A console frame reaches forward from the mast of a robot, at hand height, and people lean on it. On each side this part ties the frame's front up to the mast post. The lower bolt is the datum.
- Upper bolt: 221 mm behind and 263 mm above the datum, parallel to the lower one
- Both bolts: M8, tightened fully, running across the robot. Each passes through a separate steel sleeve, 12 mm outside, that takes the clamping force and is welded into this part.
- Inner side: a 3 mm frame plate at the lower bolt, a 3 mm washer at the upper
- Load: 500 N down on the frame's front edge, which pulls each of the two parts with about 360 N; lifting there reverses it
- Outdoors, in view of the user; ends must not be sharp or hold water
- 80 pieces a year

The pull of 360 N is small; the sleeves set the size. A 12 mm sleeve needs metal on both sides, and 20 × 20 × 2 square tube leaves 3.9 mm beside each hole. The tube's flat sides also seat squarely against the plate and the washer.

The bolts are √(221² + 263²) = 343.7 mm apart. I saw the tube to 380 mm, which leaves 18 mm beyond each hole's centre.

At a hole about 90 mm² remain, so the direct stress is 4 MPa. The tube sits beside the frame plate, and that offset of 11.5 mm adds 4.1 N m, about 13 MPa more. Being a tube, it takes the reversed load without buckling.

The two cross holes are 12.2 mm, drilled through both walls, so the sleeves slip in before welding. The square-cut open ends take standard 20 mm plugs, which cover the edges and keep rain out. S235 stock with powder coat is enough.

The model, in CadQuery:

```python
"""Brace. It lies along x, with the origin midway between the bolts; the lower bolt, the datum, is toward -x, and both bolts run along z."""

import cadquery as cq

RAIL_H = 40
RAIL_Z = 325
RAIL_TOP = RAIL_Z + RAIL_H / 2
PLATE_T = 8  # foot plate of the mast
PAD_T = 10  # pad under the foot plate
RAKE = 6
MAST_X = 858
MAST_Z = RAIL_TOP + PAD_T + PLATE_T
BAND_Z = 975
BRACE_W, BRACE_H, BRACE_WALL, BRACE_R = 20, 20, 2, 3
BRACE_LOW_X, BRACE_UP = 545, 880
BRACE_SLEEVE_D = 12
SLEEVE_PLAY = 0.2

MAST = cq.Location((MAST_X, 0, MAST_Z), (0, 1, 0), -RAKE)
BRACE_LOW = cq.Vector(BRACE_LOW_X, 0, BAND_Z)
BRACE_HIGH = cq.Vector(*(MAST * cq.Location((0, 0, BRACE_UP))).toTuple()[0])


def both(size):
    return (-size / 2, size / 2)


def slab(w, h, r, length):
    """A rounded rectangle along x, centred on the origin."""
    return cq.Workplane("XY").box(length, w, h).edges("|X").fillet(r)


def tubing(w, h, wall, r, length):
    """A length of rectangular tube, along x."""
    bore = slab(w - 2 * wall, h - 2 * wall, r - wall, length)
    return slab(w, h, r, length).cut(bore)


BRACE_SPAN = (BRACE_HIGH - BRACE_LOW).Length
BRACE_L = round(BRACE_SPAN + 36)

holes = (
    cq.Workplane("XY", origin=(0, 0, -BRACE_H / 2))
    .pushPoints([(x, 0) for x in both(BRACE_SPAN)])
    .circle((BRACE_SLEEVE_D + SLEEVE_PLAY) / 2)
    .extrude(BRACE_H)
)

result = tubing(BRACE_W, BRACE_H, BRACE_WALL, BRACE_R, BRACE_L).cut(holes)
```
